A motorcycle's clutch hub is held on its shaft by a left-hand M18 nut, 26 mm across flats, and this piece must keep that nut from working loose under engine vibration. It lies between hub and nut. Measured from the shaft's axis, the hub has a recess centred 19 mm out, a little over 8 mm wide and at least 6 mm deep. The fitter tightens the nut first and then locks it with a hammer and punch; the piece is renewed each time the clutch comes off. It works in a damp, oily chain case. 400 are needed a year.

The piece has to tie the nut to the hub, and the fitter has to be able to shape it in place. Soft DC01 sheet, 1.5 mm thick, bends without cracking; it is laser cut and zinc plated against damp.

The ring is 28 mm across with an 18.2 mm hole over the M18 thread. One tab, 8 mm wide, is bent down 90 degrees, with its middle about 19 mm from the axis, and reaches some 5 mm into the hub's recess, so the ring cannot turn.

A second tab, 11 mm wide, starts 13 mm from the axis, just where the nut's flat stands. It stays flat until the nut is tight and is then folded up against the flat, past square to 110 degrees, so that it leans on it. If the nut comes tight with a corner towards the tab, the fitter tightens it on, by less than 60 degrees, until a flat faces the tab, and never turns it back. The flat is about 14 mm long, so the tab fits within it.

The model, in OpenSCAD:

```openscad
// Hub washer, drawn as fitted; it is supplied with the nut's tab still flat.

$fn = 96;

eps = 0.01;

HUB_NUT_AF = 26;
FOLD = 110;
HUB_WASHER = [14, 18.2, 1.5, [[0, 8, -90, 17], [120, 11, FOLD, HUB_NUT_AF / 2]]];

function polar(r, angle, centre = [0, 0]) = centre + r * [cos(angle), sin(angle)];

// A strip along +x with its underside on z = 0, bent from x = root. A positive bend folds up.
module tab(root, bend, t, width) {
    side = bend < 0 ? -90 : 90;
    centre = [root, t / 2 + sign(side) * 1.5 * t];
    steps = max(1, ceil($fn * abs(bend) / 360));
    inner = [for (i = [0 : steps]) polar(t, bend * i / steps - side, centre)];
    outer = [for (i = [steps : -1 : 0]) polar(2 * t, bend * i / steps - side, centre)];
    length = 1.5 + 1.5 * t;

    rotate([90, 0, 0])
        linear_extrude(width, center = true)
            polygon(concat(
                [[root - 6, inner[0][1]]],
                inner,
                [polar(length, bend, inner[steps]), polar(length, bend, outer[0])],
                outer,
                [[root - 6, outer[steps][1]]]
            ));
}

// tabs: [angle, width, bend, radius at which the bend begins]
module tab_washer(r, hole_d, t, tabs) {
    difference() {
        union() {
            difference() {
                cylinder(h = t, r = r);
                for (spec = tabs)
                    rotate(spec[0])
                        translate([spec[3] + r, 0, 0])
                            cube([2 * r, 2 * r, 3 * t], center = true);
            }
            for (spec = tabs)
                rotate(spec[0])
                    tab(root = spec[3], bend = spec[2], t = t, width = spec[1]);
        }
        translate([0, 0, -eps])
            cylinder(h = t + 2 * eps, d = hole_d);
    }
}

tab_washer(HUB_WASHER[0], HUB_WASHER[1], HUB_WASHER[2], HUB_WASHER[3]);
```
